- Two inner doors, one above the other, close a −86 °C chamber 900 mm wide and 1,310 mm high. One stays shut while racks are drawn behind the other.
- Door centres lie 328 mm above and below the chamber's middle. Depths below run back from the cabinet's sealing face.
- Right edge: 9 mm from the wall, on two lift-off hinges 260 mm above and below the door's centre. Their 3.2 mm rivets sit 7 and 18 mm above each of these heights, 23 mm deep.
- Left edge: 15 mm from the wall. A 1.5 mm handle bracket is riveted there, 18 mm above and below centre, 23 mm deep. Just behind the rim's depth it turns out toward the wall, to a magnet at 34.5 mm.
- The outer door comes to 14 mm in front of the face; shelves start 52 mm behind it.
- Lifts by hand off pins 8 mm high, for cleaning with ethanol.
- 3,000 a year.

The door only has to stop air from changing places, so a single sheet is enough, and it must be light to lift off. It is a pan of 1 mm stainless 304, 876 × 636 mm, laser-cut and folded. At 3,000 a year, press tools of this size would be hard to pay for. It weighs about (876 × 636 + 3,024 × 28) × 1 mm³ × 7.9 g/cm³ ≈ 5 kg.

A flat 1 mm sheet this large would flap. All four edges are therefore folded back 20 mm and turned in by another 10 mm, which also turns the cut edges away from gloves at the front. Fingers that curl round the rim to lift the door off still meet the lips' edges and, at each corner, about 30 mm of bare rim, so every cut edge must be deburred before folding. The front stands 13 mm behind the sealing face, so the 20 mm rim ends at 33 mm, where the handle's 1.5 mm leg just meets the magnet.

The height leaves 9 mm above the upper door and 20 mm between the two, so either one can rise clear of its pins, which are 8 mm high. The top and bottom lips stop 40 mm short of the corners to let the folding punch in.

The model, in build123d:

```python
"""Inner door.

The origin is the middle of its front face, 13 mm behind the sealing face.
x runs from the hinges to the handle (the brief's right to left), y up, z to the rear.
"""

from build123d import *

SKIN = 1
INNER_W = 876
INNER_H = 636
INNER_T = 20
INNER_LIP = 10
FLAG_Z = 260
FLAG_HOLES = (7, 18)
FLAG_DOOR = 11
PULL_RIVET = 18
X, Y, Z, BOTH = Vector(1, 0, 0), Vector(0, 1, 0), Vector(0, 0, 1), (-1, 1)
CUT = Mode.SUBTRACT


def at(point, way=Z):
    """A place whose z points along way, with its y up if way is level."""
    return Location(Plane(point, x_dir=X if abs(way.Z) > 0.9 else Z.cross(way), z_dir=way))


def block(x0, x1, y0, y1, z0, z1, mode=Mode.ADD):
    with Locations(((x0 + x1) / 2, (y0 + y1) / 2, (z0 + z1) / 2)):
        Box(abs(x1 - x0), abs(y1 - y0), abs(z1 - z0), mode=mode)


def rod(d, z0, z1, places=((0, 0),), mode=Mode.ADD):
    with Locations(*places), Locations((0, 0, (z0 + z1) / 2)):
        Cylinder(d / 2, abs(z1 - z0), mode=mode)


def pierce(d, places, reach=4):
    rod(d, -reach, reach, places, CUT)


def bent(points, t, y0, y1, r=None):
    """Sheet bent to a section in x, z: the points follow one face, the metal lies to their left."""
    p = [Vector(*q) for q in points]
    n = [Z.cross(b - a).normalized() for a, b in zip(p, p[1:])]
    q = [c + (a + b) * (t / (1 + a.dot(b))) for c, a, b in zip(p, n[:1] + n, n + n[-1:])]
    with BuildPart() as sheet:
        with BuildSketch(Plane.XZ.offset(-y0)) as section:
            Polygon(*p, *q[::-1], align=None)
            for k in range(1, len(p) - 1):
                outside, inside = (p[k], q[k]) if n[k - 1].cross(n[k]).Z > 0 else (q[k], p[k])
                fillet(section.vertices().sort_by_distance(inside)[0], r or t)
                fillet(section.vertices().sort_by_distance(outside)[0], (r or t) + t)
        extrude(amount=y1 - y0, dir=Y)
    return sheet.part


def pan(w, d, t, walls, lips=(0, 0, 0, 0)):
    """A folded pan. Walls toward +x, +y, -x, -y (negative: folded down); lips turn in (negative: out)."""
    edge = (w / 2, d / 2) * 2
    flat = [e - 2 * t * bool(h) for e, h in zip(edge, walls)]
    with BuildPart() as sheet:
        block(-flat[2], flat[0], -flat[3], flat[1], 0, t)
        for k, (e, wall, lip) in enumerate(zip(edge, walls, lips)):
            if not wall:
                continue
            h, beside = abs(wall), ((k - 1) % 4, (k + 1) % 4)
            a, b = (flat[j] for j in beside)
            ear_a, ear_b = (flat[j] + 0.85 * t * (walls[j] * wall > 0) for j in beside)  # ears close the corners
            lip_a, lip_b = (edge[j] - 2 * h if k % 2 and lips[j] > 0 else flat[j] for j in beside)  # lips stop short for the punch
            with Locations(Rot(0, 0, 90 * k) * (Pos() if wall > 0 else Pos(0, 0, t) * Rot(180, 0, 0))):
                add(bent([(e - 3 * t, 0), (e, 0), (e, 3 * t)], t, -a, b))
                block(e - t, e, -ear_a, ear_b, 2 * t, h - 2 * t * bool(lip))
                if lip:
                    top = h if lip > 0 else h - t
                    add(bent([(e, h - 3 * t), (e, top), (e - lip, top)], t, -lip_a, lip_b))
    return sheet.part


with BuildPart() as door:
    add(pan(INNER_W, INNER_H, SKIN, (INNER_T,) * 4, (INNER_LIP,) * 4))
    pierce(3.3, [at((-INNER_W / 2, s * FLAG_Z + dz, FLAG_DOOR - 1), X) for s in BOTH for dz in FLAG_HOLES])
    pierce(3.3, [at((INNER_W / 2, s * PULL_RIVET, INNER_T / 2), X) for s in BOTH])

result = door.part
```
